When a robot's torch bracket is taken off and put back, the wire tip must return to its place. A separate dowel sets the angle and four M6 screws carry the load; this part only centres the bracket on the tool flange.

From the joint face between them:

- tool flange: recess 25 mm in diameter, 4 mm deep;
- aluminium bracket: 20 mm bore, right through its 20 mm thickness;
- play in the flange: 0.05 mm at most on diameter.

It must stay with the bracket when that comes off, up to 40 °C outside. Expect some knocks on its exposed end. 300 a year are needed.

A stepped ring joins the two different bores. Its 20.03 mm end is pressed 9 mm into the bracket, and its 24.96 mm end enters the flange with 0.04 mm of play. The step between them bears on the bracket's face, so pressing it home sets the depth.

The exposed end is 3.5 mm long. It stops 0.5 mm short of the recess's floor, so the joint faces close first. Chamfers of 0.5 mm lead both ends in.

The press of 0.03 mm outlasts the heat: 20 K of warming opens the aluminium bore by only about 0.005 mm more than the steel. C45 also takes knocks better than aluminium would. A 14 mm bore lightens it and leaves 3 mm of wall in the press fit. All surfaces are round about one axis, so it is simply turned, then blackened.

The model, in CadQuery:

```python
"""Centring ring."""

import cadquery as cq

SLIP = 0.04  # off the shaft of a locating fit
TIGHT = 0.03  # on the end that a light alloy bore grips

FLANGE_RECESS = 25
BRACKET_PILOT = 20

result = (
    cq.Workplane("XY", origin=(0, 0, -3.5))
    .circle((FLANGE_RECESS - SLIP) / 2)
    .extrude(3.5)
    .faces(">Z")
    .workplane()
    .circle((BRACKET_PILOT + TIGHT) / 2)
    .extrude(9)
    .faces(">Z")
    .workplane()
    .hole(14)
    .faces("<Z or >Z")
    .edges()
    .chamfer(0.5)
)
```
